Front half of a small camera case that also grips a ball joint. Datum: the camera board's front face and the board's centre, z forward.

- Board: 24 mm along x, 25 along y. Lens at x -2.5: 7.2 mm across, tip at z 5, on an 8.5 mm square housing 3 high.
- Back half: 29 mm square, corner radius 3.5, rim at z -0.2. Its 1.7 x 6 tapping screws come through the board at x -2.5 and 10, y ±10.5, and reach z 3.5.
- Ball: 7 mm, centre at (3.75, 17.7, -0.1), shared between both halves. A 4 x 1 O-ring behind it gives the friction. Its 3 mm stalk leaves toward +y, and the case swings 25 degrees to each side of it and tips up to 20 degrees as well, together 32 degrees off the stalk's line.
- Forcing the camera past its stop puts about 40 N on each of the two screws beside the ball.
- The lens must be shielded from knocks.
- Quantity 2,000 a year.

The screws cut their own threads in this half, and two of them see 40 N when someone forces the joint. That asks for a tough plastic, so it is moulded in polycarbonate, clear, with 1.2 mm walls, 1.6 mm in the band along the rim.

Four bosses stand directly on the board's face, while the back's rim stops 0.2 mm short. Tightening the screws therefore clamps the board, not the rims. The ball keeps 0.06 mm of play in its seat, which the O-ring takes up. The bosses run into the side walls for stiffness. Their holes are 1.45 mm, and the screws reach 3.5 mm into them, points included. The two bosses at x 10 join the wall at x 12.9 as well, each by a web 4 mm wide over the full depth. Without the webs they would stand only 0.3 mm from that wall, and the slit, about 3 mm deep, would need a blade of steel in the mould that is too thin to last.

A lug on one wall holds half the ball's seat, 7.06 mm across, and half the O-ring's pocket. Splitting the joint at the ball's middle lets the mould open without slides. The mouth flares outward so that the stalk can swing.

The front face lies at z 4.5. A hood round the lens hole rises to z 5.5, half a millimetre past the lens tip, and takes a knock first.

The part in build123d (millimetres):

```python
"""Camera cover. Here z = 0 is the back of the whole case; the board's front face, the brief's datum, lies at z = 5."""

import functools
from math import cos, radians, sin, sqrt
from build123d import *

DRAFT, PIN_DRAFT = 1, 0.55  # degrees, on moulded walls, and in bores
CAM_SIDE, CAM_R, CAM_WALL, CAM_H, CAM_EDGE = 29, 3.5, 1.2, 9.5, 1
CAM_SPLIT, CAM_SEAM = 5, 0.2  # the cover stands on the board's face; the base's rim ends a seam below it
CAM_STEP, CAM_BAND = 0.4, (2.4, 7.2)  # back and front are set in from a band round the middle
CAM_BOARD, CAM_LENS_X, CAM_LENS, CAM_HOOD = (24, 25, 1), -2.5, (7.2, 5), (10.2, 1)  # lens: diameter and height; its hood likewise
CAM_HOLE_PITCH = (12.5, 21)  # Pi camera standard
CAM_HOLES = [(CAM_LENS_X + k * CAM_HOLE_PITCH[0], way * CAM_HOLE_PITCH[1] / 2) for k in (0, 1) for way in (-1, 1)]
CAM_SCREW = (1.7, 6)
CAM_BOSS, CAM_WEB = 5.2, 4  # diameter of the bosses; width of the webs that tie two of them to the wall at +x
BALL_D = 7
BALL_PLAY = 0.06
BALL_AT = (CAM_LENS_X + CAM_HOLE_PITCH[0] / 2, 17.7, CAM_SPLIT - CAM_SEAM / 2)  # midway between two of the case's screws
LUG_D, MOUTH, MOUTH_FLARE = 9.4, 58, 45  # the mouth's half angles, at the ball and outward
O_RING, O_RING_SQUEEZE = (4, 1), 0.25  # behind the ball, for the friction that keeps the aim


def polar(r, angle):
    return r * cos(angle), r * sin(angle)


def post(d, at, z0, z1, draft=0):
    """A round post from z0 to z1, d across at z0."""
    with BuildPart(mode=Mode.PRIVATE) as round_post:
        with BuildSketch(Plane.XY.offset(z0)):
            with Locations(*at):
                Circle(d / 2)
        extrude(amount=z1 - z0, taper=draft)
    return round_post.part


def camera_tray(inset, rim, z, edge=0):
    """A drafted block, set in from the case's outline, from a rim to z, where its edge is rounded."""
    with BuildPart(mode=Mode.PRIVATE) as tray:
        with BuildSketch(Plane.XY.offset(rim)):
            RectangleRounded(CAM_SIDE - 2 * inset, CAM_SIDE - 2 * inset, CAM_R - inset)
        extrude(amount=z - rim, taper=DRAFT)
        if edge:
            fillet(tray.faces().sort_by(Axis.Z)[0 if z < rim else -1].edges(), edge)
    return tray.part


def camera_bosses(z0, z1):
    """Four bosses, tied to the side walls, from the case's outer face at z0 to the board at z1."""
    with BuildPart(mode=Mode.PRIVATE) as bosses:
        with BuildSketch(Plane.XY.offset(z1)):
            for x, y in CAM_HOLES:
                with Locations((x, y * 1.2)):
                    SlotCenterToCenter(0.4 * abs(y), CAM_BOSS, rotation=90)
        extrude(amount=z0 - z1, taper=-DRAFT)
        with BuildSketch(Plane.XY.offset(z1)):  # webs that fill the narrow slits between two bosses and the wall at +x
            with Locations(*CAM_HOLES[2:]):
                Rectangle(CAM_SIDE / 2 - CAM_HOLES[2][0], CAM_WEB, align=(Align.MIN, Align.CENTER))
        extrude(amount=z0 - z1, taper=-DRAFT)
    return bosses.part


def o_ring_y():
    """From the ball's middle back to the middle of the squeezed O-ring."""
    return sqrt(((BALL_D + O_RING[1]) / 2 - O_RING_SQUEEZE) ** 2 - (sum(O_RING) / 2) ** 2)


def ball_lug():
    """Both halves of the lug round the ball"""
    with BuildPart(mode=Mode.PRIVATE) as lug:
        with BuildSketch(Plane(BALL_AT)):
            Circle(LUG_D / 2)
            Rectangle(LUG_D, BALL_AT[1] - CAM_BOARD[1] / 2, align=(Align.CENTER, Align.MAX))
            split(bisect_by=Plane.YZ)
        revolve(axis=Axis(BALL_AT, (0, 1, 0)))
    return lug.part


def ball_socket():
    """The ball's seat, the O-ring's pocket behind it and the mouth for the stalk"""
    seat = (BALL_D + BALL_PLAY) / 2
    lip = Vector(polar(seat, radians(90 - MOUTH)))
    outside = lip + polar(LUG_D / 2, radians(90 - MOUTH_FLARE))
    with BuildPart(mode=Mode.PRIVATE) as socket:
        with BuildSketch(Plane(BALL_AT)):
            Circle(seat)
            Rectangle(O_RING[0] + 2 * O_RING[1], o_ring_y() + O_RING[1] / 2, align=(Align.CENTER, Align.MAX))  # its wall backs the ring
            Polygon((0, 0), lip, outside, (0, outside.Y), align=None)
            split(bisect_by=Plane.YZ)
        revolve(axis=Axis(BALL_AT, (0, 1, 0)))
    return socket.part


def camera_half(rim, band, face, board):
    """What base and cover share: the band from the rim, the narrower tray up to the face, half the lug, and bosses that reach the board."""
    floor = face + (CAM_WALL if face < rim else -CAM_WALL)
    with BuildPart(mode=Mode.PRIVATE) as half:
        add(camera_tray(0, rim, band))
        add(camera_tray(CAM_STEP, rim, face, CAM_EDGE))
        add(ball_lug())
        split(bisect_by=Plane.XY.offset(rim), keep=Keep.BOTTOM if face < rim else Keep.TOP)
        add(camera_tray(CAM_STEP + CAM_WALL, rim, floor, CAM_WALL / 2) - camera_bosses(face, board), mode=Mode.SUBTRACT)
        add(ball_socket(), mode=Mode.SUBTRACT)
    return half.part


@functools.cache
def make_camera_cover():
    with BuildPart() as cover:
        add(camera_half(CAM_SPLIT, CAM_BAND[1], CAM_H, CAM_SPLIT))
        add(post(CAM_HOOD[0], [(CAM_LENS_X, 0)], CAM_H, CAM_H + CAM_HOOD[1], 20))
        add(post(CAM_LENS[0] + 0.6, [(CAM_LENS_X, 0)], CAM_SPLIT, CAM_H + CAM_HOOD[1], PIN_DRAFT), mode=Mode.SUBTRACT)
        add(post(0.85 * CAM_SCREW[0], CAM_HOLES, CAM_SPLIT, CAM_H, PIN_DRAFT), mode=Mode.SUBTRACT)
    return cover.part


result = make_camera_cover()
```
